Directly behind each drive motor of a two-wheeled toy, one piece has to slow the motor 3:1 and pass the turn on to the next gear. It turns on a fixed 2 mm steel pin between case walls 10.9 mm apart. Measured from its motor-side end, the motor's nylon pinion (10 teeth, module 0.5, shift +0.3) fills 0.4 to 4.9 mm, and the next nylon wheel (30 teeth, module 0.5, shift -0.3) fills 6.3 to 9.3 mm; both centre distances are 10.05 mm. The motor runs at 8,000 rpm and stalls at 3.2 mN m. Grease is applied once, at assembly, and 200,000 pieces are needed a year.

Both mates are nylon, so I mould this gear in acetal, which runs well against it and on a steel pin. The large wheel has 30 teeth and the pinion 10, on one body 10.5 long, which leaves 0.4 of end play in all.

Ten teeth would be cut thin at the root, so the pinion is shifted out by 0.3 and the wheel in by 0.3; the centres stay at 10 plus 0.05 of clearance. At stall the pinion carries 9.6 mN m, or 3.8 N at 2.5 mm. Over 3 mm of shared width, with a form factor of 0.3, that is about 8.5 MPa.

A 3.8 boss at each end takes the thrust and keeps the teeth off the case. The wheel's web is sunk by 1 mm, and the three gates lie in it, so their stubs touch nothing. The bore is 2.1.

CAD program (build123d, mm):

```python
"""Compound gear."""

import math
from functools import cache
from build123d import *

DRAFT = 1
PLAN = Plane.XY
SIDE = Plane.XZ
UP = (0, 0, 1)


def slope(degrees):
    return math.tan(math.radians(degrees))


def polar(radius, degrees):
    return radius * math.cos(math.radians(degrees)), radius * math.sin(math.radians(degrees))


def sides(outline):
    """Start, end, crown and outward normal of each side."""
    points = [Vector(*corner[:2]) for corner in outline]
    pairs = list(zip(points, points[1:] + points[:1]))
    out = Vector(0, 0, math.copysign(1, sum(a.cross(b).Z for a, b in pairs)))
    return [(a, b, corner[2] if len(corner) > 2 else 0, (b - a).cross(out).normalized()) for (a, b), corner in zip(pairs, outline)]


def shrunk(outline, steps):
    """The outline with its sides moved inward, all by one step or each by its own."""
    rim = sides(outline)
    steps = steps if isinstance(steps, list) else [steps] * len(rim)
    lean = lambda a, b, crown, normal, end: (normal + (b - a).normalized() * end * math.tan(2 * math.atan(2 * crown / (b - a).length))).normalized()
    points = []
    for k, side in enumerate(rim):
        m, n = lean(*rim[k - 1], 1), lean(*side, -1)
        sine = m.cross(n).Z
        if abs(sine) < 0.3:
            points.append(side[0] - (m + n) * ((steps[k - 1] + steps[k]) / 2 / (1 + m.dot(n))))
        else:
            points.append(side[0] - Vector(steps[k - 1] * n.Y - steps[k] * m.Y, steps[k] * m.X - steps[k - 1] * n.X) / sine)
    return [(p.X, p.Y, crown * (q - p).length / (b - a).length) for p, q, (a, b, crown, _) in zip(points, points[1:] + points[:1], rim)]


def section(plane, outline):
    at = plane.from_local_coords
    return Face(Wire([Edge.make_three_point_arc(at(a), at((a + b) / 2 + normal * crown), at(b)) if crown else Edge.make_line(at(a), at(b)) for a, b, crown, normal in sides(outline)]))


def turned(plane, outline, inset=0):
    """The outline (radius, height) revolved about the plane's normal."""
    return Solid.revolve(section(SIDE, shrunk(outline, inset) if inset else outline), 360, Axis.Z).moved(Location(plane))


def rod(plane, d, start, end, draft=0):
    """A round bar along the plane's normal that narrows from start to end by the draft."""
    return turned(plane, [(0, start), (d / 2, start), (d / 2 - abs(end - start) * slope(draft), end), (0, end)])


MODULE = 0.5
SHIFT = 0.3
BACKLASH = 0.04
PRESSURE_ANGLE = 20
PINION_TEETH = 10
WHEEL_TEETH = 30
WHEEL_FACE = 3
PINION_FACE = 4.6
PINION_ADDENDUM, WHEEL_ADDENDUM = 0.95, 1.1  # in modules
THRUST_D = 3.8
WHEEL_BOSS = 0.6
PINION_BOSS = 0.4
WEB_DEPTH = 1  # the gates lie in it
GEAR_L = 10.5
RUNNING_FIT = 0.1
BORE_LAND = 12
PIN_D = 2


def tip_radius(teeth, shift, module=MODULE):
    return module * (teeth / 2 + shift + (PINION_ADDENDUM if teeth == PINION_TEETH else WHEEL_ADDENDUM))


def involute(teeth, shift, module=MODULE):
    """The outline of a spur gear: a pinion has a tooth on x, and a wheel a gap."""
    pitch, turn = module * teeth / 2, 0 if teeth == PINION_TEETH else 180 / teeth
    base, root, tip = pitch * math.cos(math.radians(PRESSURE_ANGLE)), pitch + module * (shift - 1.25), tip_radius(teeth, shift, module)
    roll = lambda radius: math.tan(angle := math.acos(min(base / radius, 1))) - angle
    half = lambda radius: math.degrees((module * (math.pi / 2 + 2 * shift * slope(PRESSURE_ANGLE)) - BACKLASH) / (2 * pitch) + roll(pitch) - roll(radius))
    foot, edges = max(base, root), []
    for k in range(teeth):
        at = lambda radius, way, step=0: polar(radius, turn + 360 * (k + step) / teeth + way * half(radius))
        flank = (foot, (foot + tip) / 2, tip)
        edges += [Edge.make_three_point_arc(*(at(radius, -1) for radius in flank)), Edge.make_line(at(tip, -1), at(tip, 1)), Edge.make_three_point_arc(*(at(radius, 1) for radius in flank[::-1]))]
        edges.append(Edge.make_three_point_arc(at(foot, 1), polar(root, turn + 360 * (k + 0.5) / teeth), at(foot, -1, 1)) if base > root else Edge.make_line(at(foot, 1), at(foot, -1, 1)))
    return Face(Wire(edges))


def running_bore(d, length):
    """Parallel over its land, with a lead-in at each end."""
    bore = (d + RUNNING_FIT) / 2
    return turned(PLAN, [(0, 0), (bore + 0.2, 0), (bore, max(0.2, length - BORE_LAND)), (bore, length - 0.2), (bore + 0.2, length), (0, length)])


def compound_gear(teeth, shift, module, face, boss, length):
    """A wheel of so many teeth, a collar, and a pinion of that module and face, between two thrust bosses."""
    top, foot = WHEEL_BOSS + WHEEL_FACE, length - boss - face
    with BuildPart() as gear:
        extrude(PLAN.offset(WHEEL_BOSS) * involute(teeth, shift), WHEEL_FACE, dir=UP)
        add(rod(PLAN, 2 * tip_radius(PINION_TEETH, SHIFT, module) + 0.2, foot, top, -2 * DRAFT))
        extrude(PLAN.offset(foot) * involute(PINION_TEETH, SHIFT, module), face, dir=UP)
        add([rod(PLAN, THRUST_D, WHEEL_BOSS, 0, DRAFT), rod(PLAN, THRUST_D, foot + face, length, 3 * DRAFT)])
        rim = MODULE * teeth / 2 - 2.1
        add([running_bore(PIN_D, length), turned(PLAN.offset(WHEEL_BOSS), [(2.6, 0), (rim, 0), (rim - 0.2, WEB_DEPTH), (2.8, WEB_DEPTH)])], mode=Mode.SUBTRACT)
    return gear.part


@cache
def make_compound_gear():
    return compound_gear(WHEEL_TEETH, -SHIFT, MODULE, PINION_FACE, PINION_BOSS, GEAR_L)


result = make_compound_gear()
```
